Design the piece that hangs the rear axle under a toy car built from a plug-together kit.

Datum: the underside of the rod above, on the axis of the rear peg. A second peg stands 20 mm further forward. Both point down, 4.8 mm long, 7.9 mm across and 8.1 mm over their springy ribs. The axle lies crosswise, 35 mm straight below the datum. It turns on two journals of 7.85 mm, whose outer faces are 10.7 mm apart; a wheel of 52 mm diameter sits against each. The wheels must not rub, and the axle must stay square to the car.

The rear axle carries about 0.8 N, and pegs are pulled out with 20 N each, 50 N at worst. Kit members are 10 mm thick with 8 mm holes on a 10 mm grid, and pupils want spare holes. Build 20,000 a year for dry indoor use.

One peg would let the piece swivel and the axle run skew, so it takes both. That gives an angle: an arm 30 mm long under the rod above and a leg 50 mm long down to the axle and past it.

It is moulded in ABS, 10 mm thick, which leaves 0.35 mm to the wheel on each side. The leg ends 15 mm below the axle, well clear of the floor 26 mm below it.

The peg sockets open upward, at right angles to the other holes, so one slide in the mould forms both. They have the 8 mm seat that the pegs grip, but run 9 mm deep. This cores the thick corner; under the front socket a 1 mm floor is left.

The leg has four 8 mm cross holes; the third from the top takes the axle and the rest are spare. One more lies between the sockets. Three-cornered pockets between the leg's holes keep the walls even.

CAD program (FreeCAD, mm):

```python
"""Leg rod. An angled rod that carries the rear axle; its two sockets keep that axle square.

The origin is the middle of the corner, 5 mm below the datum; x runs down the leg, y to the rear and z across the car.
"""

import math
import FreeCAD as App
import Part
from FreeCAD import Vector

GRID = 10
HALF = GRID / 2
DRAFT = 0.6
BORE = 8
MOUTH_L, MOUTH_DRAFT = 3.6, 2  # a hole narrows to its seat this deep, so that it meets only the springy end of a stud
LEAD_IN = 0.3
STUD_PITCH = 2 * GRID
ROD_CORNER = 0.5
POCKET_W, POCKET_IN, POCKET_OUT, POCKET_R = 3.3, 1.4, 3.9, 0.35  # coring between a rod's holes
POCKET_WEB = 1.2
SHORT_HOLES = 5  # grid cells in the leg: the corner with its socket, then four cross holes
LEG_SOCKET = 9


def slope(angle):
    return math.tan(math.radians(angle))


def rounded(corners, fillet, z, inset=0):
    """An outline at height z from its counterclockwise corners (x, y), all rounded, then drawn in by inset."""
    up = Vector(0, 0, 1)
    points = [Vector(x, y, z) for x, y in corners]
    arcs = []
    for i, corner in enumerate(points):
        before = (corner - points[i - 1]).normalize()
        after = (points[(i + 1) % len(points)] - corner).normalize()
        side = 1 if before.cross(after).z > 0 else -1  # -1 at an inner corner, whose radius grows with the inset
        inward = (after - before).normalize()
        centre = corner + inward * (fillet / math.cos(before.getAngle(after) / 2))
        radius = fillet - side * inset
        arcs.append((
            centre - up.cross(before) * (side * radius),
            centre - inward * radius,
            centre - up.cross(after) * (side * radius),
        ))
    edges = []
    for i, (start, middle, end) in enumerate(arcs):
        edges.append(Part.Arc(start, middle, end).toShape())
        edges.append(Part.LineSegment(end, arcs[(i + 1) % len(arcs)][0]).toShape())
    return Part.Wire(edges)


def turned(*profile):
    """A round body about z, from its corners (radius, z)."""
    points = [Vector(radius, 0, z) for radius, z in profile]
    face = Part.Face(Part.makePolygon(points + points[:1]))
    return face.revolve(Vector(0, 0, 0), Vector(0, 0, 1), 360)


def kit_mouth():
    """The corners (radius, z) of the lead-in and the tapered mouth, from z = 0 down to the seat."""
    r = BORE / 2
    mouth = r + (MOUTH_L - LEAD_IN) * slope(MOUTH_DRAFT)
    return [(r + LEAD_IN, 0), (mouth, -LEAD_IN), (r, -MOUTH_L)]


def kit_socket(depth):
    """The kit's hole, from z = 0 down: lead-in, tapered mouth, the seat down to a rod's middle, and draft beyond."""
    r = BORE / 2
    beyond = r - (depth - HALF) * slope(2 * DRAFT)
    return turned((0, 0), *kit_mouth(), (r, -HALF), (beyond, -depth), (0, -depth))


def kit_hole():
    """The kit's through hole: a socket from each face of a rod."""
    upper = [(radius, z + HALF) for radius, z in kit_mouth()]
    lower = [(radius, -z) for radius, z in reversed(upper)]
    return turned((0, HALF), *upper, *lower, (0, -HALF))


def rod_pockets():
    """The four three-cornered pockets that core a rod between two holes."""
    corners = [(0, POCKET_IN), (POCKET_W / 2, POCKET_OUT), (-POCKET_W / 2, POCKET_OUT)]
    floor = POCKET_WEB / 2
    pocket = Part.makeLoft([
        rounded(corners, POCKET_R, floor, (HALF - floor) * slope(DRAFT)),
        rounded(corners, POCKET_R, HALF),
    ], True, True)
    pockets = [pocket, pocket.mirror(Vector(0, 0, 0), Vector(0, 1, 0))]
    return pockets + [p.mirror(Vector(0, 0, 0), Vector(0, 0, 1)) for p in pockets]


LEG_MOUTHS = [
    App.Placement(Vector(-HALF, -y, 0), App.Rotation(Vector(0, 1, 0), -90)) for y in (0, STUD_PITCH)
]

foot, arm = SHORT_HOLES * GRID - HALF, -STUD_PITCH - HALF
corners = [(-HALF, HALF), (-HALF, arm), (HALF, arm), (HALF, -HALF), (foot, -HALF), (foot, HALF)]
rod = Part.makeLoft([
    rounded(corners, ROD_CORNER, -HALF, HALF * slope(DRAFT)),
    rounded(corners, ROD_CORNER, 0),
    rounded(corners, ROD_CORNER, HALF, HALF * slope(DRAFT)),
], True, True)

hole, pockets = kit_hole(), rod_pockets()
for x, y in [(0, -GRID)] + [(k * GRID, 0) for k in range(1, SHORT_HOLES)]:
    rod = rod.cut(hole.translated(Vector(x, y, 0)))
for k in range(1, SHORT_HOLES - 1):
    for pocket in pockets:
        rod = rod.cut(pocket.translated(Vector(k * GRID + HALF, 0, 0)))
socket = kit_socket(LEG_SOCKET)
for mouth in LEG_MOUTHS:
    rod = rod.cut(socket.transformed(mouth.toMatrix()))

result = rod
Part.show(result)
```
